The conveyor's driven roller needs its axle, 12 a year. Measure from the belt's middle, right positive.

Two roller plugs with 17 mm bores sit at 233 to 249 mm on either side; the right one has a keyway for a 5 mm key, 16 long. Flange bearings with 17 mm bores and set screws cover 295 to 327 mm on both sides. On the right, a worm gearbox slides on with a hollow shaft, 14 mm bore and 63 mm long, from 347.5 to 410.5; it takes a 5 × 5 × 50 key and must be held against sliding off. On the left, an encoder coupling with a 10 mm bore covers -381 to -358, but the encoder's own shaft fills it as far as -373.

Peak torque is 30 N m. Belt tension puts 400 N on each plug. The gearbox and its motor, 6 kg, hang on the axle; at peak torque their torque arm, 85 mm long and at 346 mm, adds 350 N downward. The axle goes into the finished roller from one end. Dry, oiled.

Since the axle passes through both plugs, nothing on it may be thicker than 17 mm. I start from 17 mm bright S355 bar, which needs no turning along the middle, and step it down only at the ends.

On the right a 14 mm stub starts at 347.5 mm. The shoulder stops the hollow shaft, and an M5 thread in the end takes a screw that pulls the gearbox against it. The stub is 1 mm shorter than the hollow shaft, so the screw's disc presses on the gearbox and not on the axle. A 0.5 mm radius eases the shoulder.

Under the keyway an 11 mm core remains: 30 N m gives 115 MPa in torsion. Belt load, 400 N × 67 mm from bearing to plug, bends the axle most at the roller's keyway: on the 14 mm core there it gives 100 MPa. The gearbox pulls at right angles to that, with 350 N × 38 mm and 60 N × 71 mm outside the bearing: up to 18 N m more, which makes it 120 MPa. With 56 MPa of torsion in the same core that comes to 154 MPa, under half the yield of S355.

The roller's keyway is milled at 241 mm, also 3 mm deep. On the left the bar drops to 12 mm and then to a 10 mm tip ending at -366, clear of the encoder's shaft.

CAD program (CadQuery, mm):

```python
"""Drive axle."""

import math
import cadquery as cq

ROLLER_L = 504
ROLLER_END_L = 16
AXLE_D = 17
ENCODER_STUB = 12
ENCODER_TIP = 10
ENCODER_TIP_L = 9
AXLE_END, ENCODER_END = 329, 366  # where the 17 mm length and the tip end on the left, from the middle of the belt
GEAR_X, GEAR_STUB, KEY_W, KEY_L, KEY_DEPTH = 379, 14, 5, 50, 3
GEAR_HUB_L = 63
GEAR_SHOULDER, GEAR_END, AXLE_THREAD_L = GEAR_X - GEAR_HUB_L / 2, GEAR_X + GEAR_HUB_L / 2 - 1, 14  # an end screw draws the keyed hollow shaft onto the axle's shoulder
ROLLER_END_SINK = 3
PITCH = {3: 0.5, 4: 0.7, 5: 0.8, 6: 1, 8: 1.25, 10: 1.5}


def drill_point(d):
    return d / 2 / math.tan(math.radians(59))


def tapped(size, depth):
    """The room of a blind tapped hole, drilled three pitches deeper than its thread."""
    d = size - PITCH[size]
    drill_depth = depth + 3 * PITCH[size]
    return (
        cq.Workplane("XZ")
        .polyline([
            (0, 0), (0, -drill_depth - drill_point(d)), (d / 2, -drill_depth),
            (d / 2, -depth), (size / 2, -depth), (size / 2, 0)])
        .close()
        .revolve(360, (0, 0), (0, 1))
    )


ROLLER_END_AT = ROLLER_L / 2 - ROLLER_END_SINK - ROLLER_END_L
AXLE_R, GEAR_STUB_R, ENCODER_STUB_R, ENCODER_TIP_R = AXLE_D / 2, GEAR_STUB / 2 - 0.01, ENCODER_STUB / 2, ENCODER_TIP / 2 - 0.01
KEYWAYS = [  # the shaft diameter, the middle and the length of each: the gearbox's, the roller's
    (GEAR_STUB, GEAR_X, KEY_L),
    (AXLE_D, ROLLER_END_AT + ROLLER_END_L / 2, ROLLER_END_L),
]

axle = (
    cq.Workplane("XZ")
    .moveTo(0, -ENCODER_END)
    .lineTo(ENCODER_TIP_R - 0.5, -ENCODER_END)
    .lineTo(ENCODER_TIP_R, 0.5 - ENCODER_END)
    .lineTo(ENCODER_TIP_R, ENCODER_TIP_L - ENCODER_END)
    .lineTo(ENCODER_STUB_R, ENCODER_TIP_L - ENCODER_END)
    .lineTo(ENCODER_STUB_R, -AXLE_END)
    .lineTo(AXLE_R - 0.5, -AXLE_END)
    .lineTo(AXLE_R, 0.5 - AXLE_END)
    .lineTo(AXLE_R, GEAR_SHOULDER)
    .lineTo(GEAR_STUB_R + 0.5, GEAR_SHOULDER)
    .threePointArc(
        (GEAR_STUB_R + 0.5 - 0.5 * math.sqrt(0.5), GEAR_SHOULDER + 0.5 - 0.5 * math.sqrt(0.5)),
        (GEAR_STUB_R, GEAR_SHOULDER + 0.5))
    .lineTo(GEAR_STUB_R, GEAR_END - 0.5)
    .lineTo(GEAR_STUB_R - 0.5, GEAR_END)
    .lineTo(0, GEAR_END)
    .close()
    .revolve(360, (0, 0), (0, 1))
)

for d, z, length in KEYWAYS:
    floor = cq.Plane(origin=(0, d / 2 - KEY_DEPTH, z), xDir=(0, 0, 1), normal=(0, 1, 0))
    axle = axle.cut(cq.Workplane(floor).slot2D(length, KEY_W).extrude(KEY_DEPTH))  # DIN 6885

axle = axle.cut(tapped(5, AXLE_THREAD_L).translate((0, 0, GEAR_END)))

result = axle
```
